This piece closes the front of a field robot's electrical cabinet around its door. Heights are from the cabinet's underside.

- Cabinet body: welded 2 mm steel sheet, 405 wide and 563 high outside, with its four corners bevelled by 23 mm. The front covers the body's edge.
- Door: 340 wide, from 3 to 475 mm high, centred, flush with the front. It hooks in at the foot, which swings inward over the floor as the door is taken off, so nothing may cross below it.
- A pivot boss of 40 mm diameter passes through on the centre line at 537 mm. It is also welded to a second sheet behind, and carries up to 2.8 kN up or down.
- Rain and mud outside. The door seals on a foam gasket, glued to that second sheet.
- 20 a year.

The door's foot decides the shape. A closed frame would put a sill in its way, so the front is an arch, open at the bottom, with legs 28.5 mm wide.

The opening is 348 mm wide, which leaves 4 mm each side of the door, and its top edge is at 481, 6 mm above the door. Its upper corners have an 8 mm radius.

Above the opening is a band 82 mm deep. It takes the boss in a 40.2 mm hole, with 36 mm of sheet below. Only 6 mm is left above, but there the front is welded to the cabinet's roof, and the sheet behind shares the load.

I use 2 mm DC01, the body's thickness, so the edge welds run evenly. It is one flat laser cut, powder coated after welding.

CAD program (build123d, mm):

```python
"""Cabinet front, drawn flat: x runs across, and heights (z in the names) run along y from the ground, with the cabinet's underside at 192."""

import math
from build123d import *

CAB_L = 405
CAB_LOW = 192
CAB_TOP = 755
CAB_BEVEL = 23
CAB_T = 2
DOOR_W = 340
DOOR_TOP = 667
DOOR_GAP = 4
PIVOT_Z = 729
PIVOT_BOSS_D = 40


def outline(*corners):
    """A polygon's face; a corner (x, y, r) is rounded."""
    with BuildSketch(mode=Mode.PRIVATE) as sketch:
        with BuildLine():
            Polyline(*[corner[:2] for corner in corners], close=True)
        make_face()
        for x, y, r in [corner for corner in corners if len(corner) > 2]:
            fillet(sketch.vertices().sort_by_distance((x, y, 0))[0], r)
    face = sketch.sketch.face()
    return face if face.normal_at().Z > 0 else -face


def cabinet_line(inset=0):
    """The bevelled outline (x, z), counter-clockwise from the floor."""
    x, low, top, bevel = CAB_L / 2 - inset, CAB_LOW + inset, CAB_TOP - inset, CAB_BEVEL - inset * (2 - math.sqrt(2))
    half = [(x - bevel, low), (x, low + bevel), (x, top - bevel), (x - bevel, top)]
    return half + [(-x, z) for x, z in reversed(half)]


x, top = DOOR_W / 2 + DOOR_GAP, DOOR_TOP + DOOR_GAP + 2
with BuildPart() as front:
    with BuildSketch():
        add(outline((x, CAB_LOW), *[(*corner, 2 * CAB_T) for corner in cabinet_line()], (-x, CAB_LOW), (-x, top, 8), (x, top, 8)))
        with Locations((0, PIVOT_Z)):
            Circle(PIVOT_BOSS_D / 2 + 0.1, mode=Mode.SUBTRACT)
    extrude(amount=CAB_T)

result = front.part
```
